- Carries the rotor and encoder of a 2.9 kW servo motor and drives the machine.
- Datum: mounting face, + towards the machine.
- Output: 35 +0.01/0, 76 usable, tip at +79; key 10 × 8 × 60; M12 in the end.
- Optional oil seal on a 45 mm surface, −5 to +3.
- Front bearing: bore 45, −29 to −10, fixed both ways. Rear bearing: bore 30, −116 to −100, floating in its housing.
- Rotor core: bore 46.04, −90 to −36, with a tab 4.94 wide and 2.2 deep. A press-fit ring, bore 45.92 and 3.04 thick, lies at each end.
- Retainer, bore 55, −32 to −29: to be centred during assembly.
- Encoder hub: 1:10 conical bore, 12 mm at −125, shaft end at −134.5; M4 centre screw; M3 set screw at −130, in line with the key.
- Loads at the tip: 1,470 N radial, 490 N axial; 54 Nm; 3,000 rpm.
- 20,000 a year.

Bending is worst where the 35 mm end meets its shoulder: 1,470 N × 76 mm over 4,209 mm³ is 26.5 MPa, eased by a 1.2 mm root radius. Plain C45 carries that without hardening. The optional oil seal does need it: at 3,000 rpm its lip rubs at 7.1 m/s and would wear a groove into soft steel; above 4 m/s, handbooks ask for about 55 HRC. The 45 mm surface under it, −5 to +3, is therefore induction-hardened to 55 HRC, 1 mm deep, before grinding. The hardened band ends 3 mm short of the circlip groove. Every shaft gets it, so one shaft serves motors with and without the seal.

The shaft is turned from both ends. Journals, output end and encoder cone are then ground between the same centres, so the encoder runs true to the bearings. For these centres, both threaded holes have a 60° countersink, 6 mm wide at the M4 and 16 mm at the M12. A bare M4 hole, or a 90° thread chamfer at the M12, would touch a centre only along an edge. Below the countersinks, 8.3 mm of thread remain in the M4 hole and 21.5 mm in the M12. The M5 screw that jacks the encoder hub off for service bears in the smaller countersink, which narrows to 4 mm. Undercuts 2 mm wide let the wheel run out at the journals' shoulders and at the cone.

A 54 mm collar from −33 to −29 does three jobs: the core's front ring stops against it, the front bearing seats on its other side, and it centres the retainer. A circlip groove locks the bearing from the front. Diameters fall from the collar to the rear, 46, 37, 30 and 20 mm, so core and rear bearing slide on from that end.

Both keyways and the flat for the set screw lie on one line.

The part in CadQuery (millimetres):

```python
"""Shaft. Both keyways and the encoder's flat lie on +x."""

import cadquery as cq

FACE_Z = 160  # mounting face; names in _Z count from the motor's rear end
STACK_Z = 70  # rear end of the rotor core
LEAD = 0.5  # lead-in chamfers
COARSE = {2.5: 0.45, 3: 0.5, 4: 0.7, 5: 0.8, 10: 1.5, 12: 1.75}
FRONT_BEARING, REAR_BEARING = (45, 85, 19), (30, 62, 16)
FRONT_BEARING_Z, REAR_BEARING_Z = 131, 44
PLATE_T = 3.04
SHEET_T = 0.5
SHEETS = 108
STACK_L = SHEETS * SHEET_T
CORE_SEAT_D = 46
TAB_W, TAB_DEPTH = 5, 2.5
SHAFT_D, SHAFT_OUT, SHAFT_USE, ROOT_R, END_TAP, END_CSK = 35.005, 79, 76, 1.2, 25, 16  # the countersinks at both ends seat the grinding centres
KEY_W, KEY_H, KEY_L, KEYWAY_DEPTH, KEY_BACK = 10, 8, 60, 5, 2
KEYWAY_W = KEY_W - 0.03  # P9
JOURNAL_FIT, COLLAR_D, SHOULDER_D, NECK_D = 0.01, 54, 37, 20  # k5 under both bearings; the front diameter is hardened to 55 HRC from -5 to +3, for the oil seal
CLIP_GROOVE_D = 42.5
CLIP_GROOVE_W = 1.85
UNDERCUT_W, UNDERCUT_DEPTH = 2, 0.3  # where the grinding wheel runs out
STUB_D, STUB_TAPER, STUB_Z, STUB_L, STUB_TAP, STUB_CSK = 12, 10, 35, 9.5, 10, 6  # a cone of 1:10, ground with the journals
STUB_FLAT, STUB_FLAT_L = 5, 6.5
COLLAR_Z, CORE_END_Z, NECK_Z = STACK_Z + STACK_L + PLATE_T, STACK_Z - 4.5, REAR_BEARING_Z - 1


def drill_depth(d, thread):
    return thread + 3 * COARSE[d]


def tapped(body, face, d, thread, csk):
    """A countersunk blind thread in the middle of an end face, with the tap drill's run-on."""
    body = body.faces(face).workplane().cskHole(d, csk, 60, thread)
    return body.faces(face).workplane().hole(round(d - COARSE[d], 1), drill_depth(d, thread))


def stub_r(z):
    """The radius of the encoder's cone at a height."""
    return (STUB_D - (STUB_Z - z) / STUB_TAPER) / 2


def shaft_outline():
    """(radius, z) from the encoder end to the tip, with the mounting face at z = 0."""
    rear, core, front, out = (REAR_BEARING[0] + JOURNAL_FIT) / 2, CORE_SEAT_D / 2, (FRONT_BEARING[0] + JOURNAL_FIT) / 2, SHAFT_D / 2
    end, shoulder, clip = STUB_Z - STUB_L, REAR_BEARING_Z + REAR_BEARING[2], FRONT_BEARING_Z + FRONT_BEARING[2]
    tip, collar = FACE_Z + SHAFT_OUT, FACE_Z + SHAFT_OUT - SHAFT_USE
    step = lambda r, z: [(r - LEAD, z), (r, z + LEAD)]
    undercut = lambda r, z: [(r, z - UNDERCUT_W), (r - UNDERCUT_DEPTH, z - UNDERCUT_W), (r - UNDERCUT_DEPTH, z)]
    points = [*step(stub_r(end + LEAD), end), *undercut(stub_r(STUB_Z - UNDERCUT_W), STUB_Z), *step(NECK_D / 2, STUB_Z), (NECK_D / 2, NECK_Z), *step(rear, NECK_Z), *undercut(rear, shoulder),
              *step(SHOULDER_D / 2, shoulder), (SHOULDER_D / 2, CORE_END_Z), *step(core, CORE_END_Z), (core, COLLAR_Z), (COLLAR_D / 2, COLLAR_Z), (COLLAR_D / 2, FRONT_BEARING_Z - LEAD), (COLLAR_D / 2 - LEAD, FRONT_BEARING_Z),
              (front - UNDERCUT_DEPTH, FRONT_BEARING_Z), (front - UNDERCUT_DEPTH, FRONT_BEARING_Z + UNDERCUT_W), (front, FRONT_BEARING_Z + UNDERCUT_W),
              (front, clip), (CLIP_GROOVE_D / 2, clip), (CLIP_GROOVE_D / 2, clip + CLIP_GROOVE_W), (front, clip + CLIP_GROOVE_W),
              (front, collar - LEAD), (front - LEAD, collar), (out, collar), (out, tip - 1), (out - 1, tip)]
    return [(r, z - FACE_Z) for r, z in points]


outline = shaft_outline()
end, core_top = outline[0][1], STACK_Z + STACK_L - FACE_Z
shaft = cq.Workplane("XZ").polyline([(0, end), *outline, (0, SHAFT_OUT)]).close().revolve(360, (0, 0, 0), (0, 1, 0))
shaft = (
    shaft.edges("%CIRCLE")
    .filter(lambda e: abs(e.radius() - SHAFT_D / 2) < 1e-3 and abs(e.Center().z - (SHAFT_OUT - SHAFT_USE)) < 1e-3)
    .fillet(ROOT_R)
)

start = SHAFT_OUT - KEY_BACK - KEY_L + KEY_W / 2
keyway = (
    cq.Workplane("YZ", origin=(SHAFT_D / 2 - KEYWAY_DEPTH, 0, SHAFT_OUT))
    .slot2D(2 * (SHAFT_OUT - start) + KEYWAY_W, KEYWAY_W, 90)
    .extrude(KEY_H)
)
core_keyway = (
    cq.Workplane("YZ", origin=(CORE_SEAT_D / 2 - TAB_DEPTH, 0, CORE_END_Z - FACE_Z))
    .slot2D(2 * (core_top - (CORE_END_Z - FACE_Z)) + TAB_W, TAB_W, 90)
    .extrude(TAB_DEPTH + 1)
)
flat = cq.Workplane("XY", origin=(STUB_FLAT, 0, end)).box(2, STUB_D, STUB_FLAT_L, centered=(False, True, False))
shaft = shaft.cut(keyway).cut(core_keyway).cut(flat)

shaft = tapped(shaft, ">Z", 12, END_TAP, END_CSK)
shaft = tapped(shaft, "<Z", 4, STUB_TAP, STUB_CSK)

result = shaft
```
